- Job: turns the water from one tube of a boiler's heat exchanger into the next.
- Datum: the plane of the two tubes' ends, midway between their axes.
- Tubes: copper, parallel, 48.2 mm apart. Each end has a socket of 16.1 mm bore, 23.5 mm deep to its stop.
- Room: the chamber's side panel stands 46 mm beyond the datum.
- Flow: about 500 L/h, with as little loss as the space allows.
- Load: 3 bar, water to 85 °C, cut out at 105 °C; many heating cycles.
- Environment: warm air outside, no flame.
- Quantity: four per boiler, 80,000 a year.

I bend it from 16 × 1 mm copper tube, the same metal as the sockets, so it brazes in with a 0.05 mm gap all round and expands with them.

The tube spacing sets the shape: a half circle of 24.1 mm centre radius, 1.5 diameters. A mandrel bender holds that without wrinkles. The outer wall thins to about 0.75 mm, where 3 bar still gives under 3 MPa. The bend ends 32.6 mm beyond the tubes, 13 mm clear of the side panel.

Each leg is 24 mm straight. It meets the stop at 23.5 mm, so the curve begins 0.5 mm outside the socket and never jams in its mouth. The stop also sets the depth by itself, with no gauge at the brazing jig.

The 14 mm bore passes 500 L/h at 0.9 m/s, slow enough to spare the pump and the copper.

CAD program (CadQuery, mm):

```python
"""Return bend. The origin is midway between the legs, where the curve begins: 0.5 mm beyond the tubes' ends. +X points away from the tubes."""

from math import hypot
import cadquery as cq

PASS_Y, PASS_Z = 32, 18
PIPE_D = 16
PIPE_WALL = 1
PIPE_IN = 24
RETURN_R = hypot(PASS_Y / 2, PASS_Z)

way = (
    cq.Workplane("XY")
    .moveTo(-PIPE_IN, -RETURN_R)
    .lineTo(0, -RETURN_R)
    .threePointArc((RETURN_R, 0), (0, RETURN_R))
    .lineTo(-PIPE_IN, RETURN_R)
)

bend = (
    cq.Workplane("YZ", origin=(-PIPE_IN, -RETURN_R, 0))
    .circle(PIPE_D / 2)
    .circle(PIPE_D / 2 - PIPE_WALL)
    .sweep(way)
)

result = bend
```
